The part carries a stool's seat board and tips with it on a ball joint. Datum: the board's underside, with heights upwards.

- Board: four M6 threads on a 146 mm square, screws from below, and a 44 mm hole in the middle.
- Joint: centred on the axis at +25 mm. The part runs between a convex ball of 37 mm radius, 40 mm across, and a concave seat of 40.6 mm radius, 38 mm across. It should have about 0.6 mm of play between them. A fixed 12.7 mm post stands on the seat and passes through the ball.
- A rubber ring, 88 mm outside, with a bore opening to 58 mm at its end, pushes up with 1.5 kN and needs centring.
- At 8 degrees of tilt, any way, a stop ring at 69 mm radius pushes up with as much as 2.2 kN.
- A cover's rim presses a seal up from below at 88 to 90 mm radius.

Indoors; 50,000 a year.

A flat plate with a dome pressed into its middle meets every neighbour. It is 3.04 mm S355 steel: blanked, the dome stretched in one stroke, then trimmed, pierced and zinc-plated. Piercing last keeps the holes true.

The dome is 12 mm deep with a 40 mm outside radius. Its inner face runs on the ball. The sheet's full thickness would leave the 0.6 mm of play over the lower seat, but stretching enlarges the dome's area by about 13% and so thins it to about 2.7 mm. The play is then nearly 1 mm, about 0.35 mm too much. Before the plate is made, the ball must be set 0.35 mm closer to the seat, with the post shortened by as much. Just below the flat, in the bend at its root, it is 58 mm across, which centres the rubber ring's 58 mm opening.

The hole in the dome is 25 mm. At 8 degrees its edge swings about 5 mm towards the post and still clears it by 0.7 mm.

The plate is 184 mm square, so even its flat sides reach 92 mm and back the seal's rim all round. Corners of 36 mm radius leave 12 mm from each screw's centre to the edge. The flat area also meets the stop.

The part in CadQuery (millimetres):

```python
"""Upper plate. Z = 0 is its flat underside, 3.04 mm below the board's underside; the dome points down."""

from math import asin, cos, sin, sqrt
import cadquery as cq

SHEET = 3.04  # 11 gauge
M6_CLEAR = 6.6
PLATE_W = 184
PLATE_CORNER = 36
SEAT_SCREW_PITCH = 146
DOME_R, DOME_H, DOME_HOLE, DOME_BEND = 40, 12, 25, 6

# The dome and its bend meet tangentially, at this angle from the axis
BEND_X = sqrt((DOME_R + DOME_BEND) ** 2 - (DOME_R - DOME_H + DOME_BEND) ** 2)
BEND_ANGLE = asin(BEND_X / (DOME_R + DOME_BEND))


def on_dome(inset, angle):
    """Point of the dome's section, on the underside or on a face inset from it."""
    r = DOME_R - inset
    return (r * sin(angle), DOME_R - DOME_H - r * cos(angle))


def on_bend(inset, angle):
    """Point of the bend's section, on the underside or on a face inset from it."""
    r = DOME_BEND + inset
    return (BEND_X - r * sin(angle), -DOME_BEND + r * cos(angle))


sheet = (
    cq.Workplane("XZ")
    .moveTo(*on_dome(0, 0))
    .threePointArc(on_dome(0, BEND_ANGLE / 2), on_dome(0, BEND_ANGLE))
    .threePointArc(on_bend(0, BEND_ANGLE / 2), on_bend(0, 0))
    .lineTo(PLATE_W, 0)
    .lineTo(PLATE_W, SHEET)
    .lineTo(*on_bend(SHEET, 0))
    .threePointArc(on_bend(SHEET, BEND_ANGLE / 2), on_bend(SHEET, BEND_ANGLE))
    .threePointArc(on_dome(SHEET, BEND_ANGLE / 2), on_dome(SHEET, 0))
    .close()
    .revolve(360, (0, 0), (0, 1))
)

outline = (
    cq.Workplane("XY")
    .box(PLATE_W, PLATE_W, 2 * (DOME_H + 1))
    .edges("|Z")
    .fillet(PLATE_CORNER)
    .faces(">Z")
    .workplane()
    .hole(DOME_HOLE)
    .faces(">Z")
    .workplane(origin=(0, 0, 0))
    .rarray(SEAT_SCREW_PITCH, SEAT_SCREW_PITCH, 2, 2)
    .hole(M6_CLEAR)
)

result = sheet.intersect(outline)
```
